Below the controls of a balancing machine's cabinet is the computer, reached now and then for service. It needs a door, 120 a year.

The opening in the 1.5 mm front sheet is 480 mm wide and 593 high. The door should lie flush in it with an even gap of about 3 mm. It turns on two 8 mm shoulder screws, one above and one below, on an upright axis 227 mm left of the opening's middle and 11 mm behind the front face. It should open to a little over 90 degrees.

On the right a magnetic push-to-open catch meets the door's back, 212 mm from the middle, and pushes with 15 N. No handle is wanted, as people brush past. Up to 28 mm behind the face is free. The door must not rattle or flex visibly when pushed, and will carry an earth lead. Indoor use, wiped with oily cloths.

A flat sheet of this size would flex at each push, so the door is a shallow tray: 1.5 mm DC01, laser-cut, with four flanges folded back. It measures 474 x 587 mm, which leaves 3 mm all round.

The flanges are 22 mm deep and place the pivot axis at half their depth. As the door opens, the left one's rear edge swings to 25.9 mm behind the face, within the free 28. The upper and lower ones each have an 8.3 mm hole for the shoulder screws, 11 behind the face and 10 from the door's left edge. They thus serve as hinge leaves, and no hinge shows in front. 

The face has no holes. A push on the right works the catch, whose plunger bears on the plain back.

The flanges stop short of the corners, so they can be folded without tearing and need no corner welds. The door weighs about 3.8 kg. Powder coating withstands the cloths.

Powder coating insulates, so a plain tray would give the earth lead no contact. An M6 earthing stud, 12 mm long with a 14 mm contact flange, is therefore welded to the back before coating, 170 mm left of the middle and 126 above the lower edge. Its thread and contact face are masked and stay bare. The stud is only 57 mm from the pivot axis, so the lead moves little as the door opens. It ends 13.5 mm behind the face, within the depth of the flanges.

The part in CadQuery (millimetres):

```python
"""Front door, laid down with its front toward +z: from the middle of the face, x runs to the right and y up the door.

DOOR_Z holds the heights of the opening's edges above the floor, and PIVOT_Y is the axis's depth behind the face.
"""

import cadquery as cq

SHEET = 1.5
OPENING_W, SEAM, DOOR_DEPTH = 480, 3, 22
DOOR_Z = (201, 794)
PIVOT_X = 227
PIVOT_Y = 11
EARTH_X, EARTH_UP = -170, 126  # from the middle, and above the door's lower edge
EARTH_D, EARTH_L, EARTH_FLANGE_D, EARTH_FLANGE_T = 6, 12, 14, 1  # M6 earthing stud and its contact flange


def span(ends):
    return ends[1] - ends[0]


def folded(plane, across, length, depth, t=SHEET):
    """A sheet with two flanges folded down round square bends of inner radius t."""
    edge = across / 2
    return (
        cq.Workplane(plane)
        .moveTo(-edge, -depth)
        .lineTo(-edge, -2 * t)
        .tangentArcPoint((-edge + 2 * t, 0), relative=False)
        .lineTo(edge - 2 * t, 0)
        .tangentArcPoint((edge, -2 * t), relative=False)
        .lineTo(edge, -depth)
        .lineTo(edge - t, -depth)
        .lineTo(edge - t, -2 * t)
        .tangentArcPoint((edge - 2 * t, -t), relative=False)
        .lineTo(-edge + 2 * t, -t)
        .tangentArcPoint((-edge + t, -2 * t), relative=False)
        .lineTo(-edge + t, -depth)
        .close()
        .extrude(length / 2, both=True)
    )


def pan(w, h, depth, t=SHEET):
    """A sheet with its face on z = 0 and four flanges folded down, relieved at the corners."""
    relief = 4 * t + 0.5
    return folded("XZ", w, h - relief, depth, t).union(folded("YZ", h, w - relief, depth, t))


def front_panel(opening, depth):
    return pan(OPENING_W - 2 * SEAM, span(opening) - 2 * SEAM, depth)


def earth_round(d, length):
    """A cylinder that stands on the door's back at the earthing stud's place."""
    y = EARTH_UP + SEAM - span(DOOR_Z) / 2
    return cq.Workplane("XY", origin=(EARTH_X, y, -SHEET)).circle(d / 2).extrude(-length)


pivot_holes = (
    cq.Workplane("XZ", origin=(-PIVOT_X, span(DOOR_Z) / 2, -PIVOT_Y))
    .circle(8.3 / 2)
    .extrude(span(DOOR_Z))
)

# Welded on before coating; thread and contact face stay bare
earth_stud = earth_round(EARTH_FLANGE_D, EARTH_FLANGE_T).union(earth_round(EARTH_D, EARTH_L))

leaf = front_panel(DOOR_Z, DOOR_DEPTH).cut(pivot_holes).union(earth_stud)

result = leaf
```
